The drone carries one small radar at the nose and one at the tail, each on the end of its spray tank. I need the bracket between tank and radar, the same part for both ends.

Datum: the plane of the tank's boss faces, at the height of the radar's seat, on the centreline. Two blind M5 threads are 50 mm left and right, 14 mm up. The radar has a flange 130 mm wide, 46 mm deep and 7 mm thick, whose underside is the seat, centred 30 mm out from the datum. Its M4 threads are 54 mm left and right of its centre and open downward. Its body, 83 × 38 mm, hangs 19 mm below the flange and must look out freely. It weighs 110 g; allow 5 g in a hard landing. Expect spray, mud and a hose. 400 a year.

This is an angle with a shelf: one face against the bosses, one under the radar's flange. One laser-cut blank with one bend does it, in 1.9 mm 5052-H32, which bends well and resists corrosion. The inner bend radius is 2 mm.

The shelf is 130 mm wide, like the flange, and 50 mm deep. An 86 mm notch, open at the front, turns it into a fork. The radar slides in from the front with its body between the tines, 1.5 mm clear on each side, and nothing lies below it. The notch starts 10 mm from the back, so the bend keeps its full width.

Each tine is 22 mm wide. At 5 g the radar weighs 5.4 N, and over the 20 mm from notch to screws that stresses the two tines by only 4 MPa. The upright is 23.9 mm high, which leaves 5 mm of metal above the 5.5 mm holes. The radar's screws go up through 4.5 mm holes.

CAD program (build123d, mm):

```python
"""Radar bracket. A forked shelf on z = 0, with its back on y = 0 and its tines toward -y. The radar's seat, the brief's datum height, is the shelf's top at z = 1.9."""

from build123d import *

CLEAR = {3: 3.4, 4: 4.5, 5: 5.5, 6: 6.6}  # clearance holes
WAIST_Z = 350
BAND_Z = 390
TANK_TOP = 450
TANK_END = [(285, WAIST_Z), (285, BAND_Z), (225, TANK_TOP)]
BOSS_H = 3
RADAR_SCREW_X, RADAR_SCREW_Z, RADAR_Z, RADAR_Y = 50, 375, 361, -318
BRACKET_T, BRACKET_W, BRACKET_BEND, BRACKET_TOP, BRACKET_NOTCH, BRACKET_NOTCH_AT = 1.9, 130, 2, 383, 86, 10


def rod(d, start, way, length):
    return Solid.make_cylinder(d / 2, length, Plane(start, z_dir=way))


BRACKET_Y = -TANK_END[0][0] - BOSS_H
BRACKET_REACH, BRACKET_H = BRACKET_Y - RADAR_Y + 20, BRACKET_TOP - RADAR_Z + BRACKET_T
RADAR_HOLES = [(side * (BRACKET_W + BRACKET_NOTCH) / 4, RADAR_Y - BRACKET_Y) for side in (1, -1)]

t = BRACKET_T
with BuildPart() as bracket:
    with BuildSketch(Plane.YZ) as section:
        Polygon((0, 0), (0, BRACKET_H), (-t, BRACKET_H), (-t, t), (-BRACKET_REACH, t), (-BRACKET_REACH, 0), align=None)
        fillet(section.vertices().sort_by_distance((0, 0))[0], BRACKET_BEND + t)
        fillet(section.vertices().sort_by_distance((-t, t))[0], BRACKET_BEND)
    extrude(amount=BRACKET_W / 2, both=True)
    with BuildSketch():
        with Locations((0, -BRACKET_NOTCH_AT)):
            RectangleRounded(BRACKET_NOTCH, 60, 3, align=(Align.CENTER, Align.MAX))
        with Locations(*RADAR_HOLES):
            Circle(CLEAR[4] / 2)
    extrude(amount=t, mode=Mode.SUBTRACT)
    add([rod(CLEAR[5], (x, 0, RADAR_SCREW_Z - RADAR_Z + t), (0, -1, 0), t) for x in (RADAR_SCREW_X, -RADAR_SCREW_X)], mode=Mode.SUBTRACT)

result = bracket.part
```
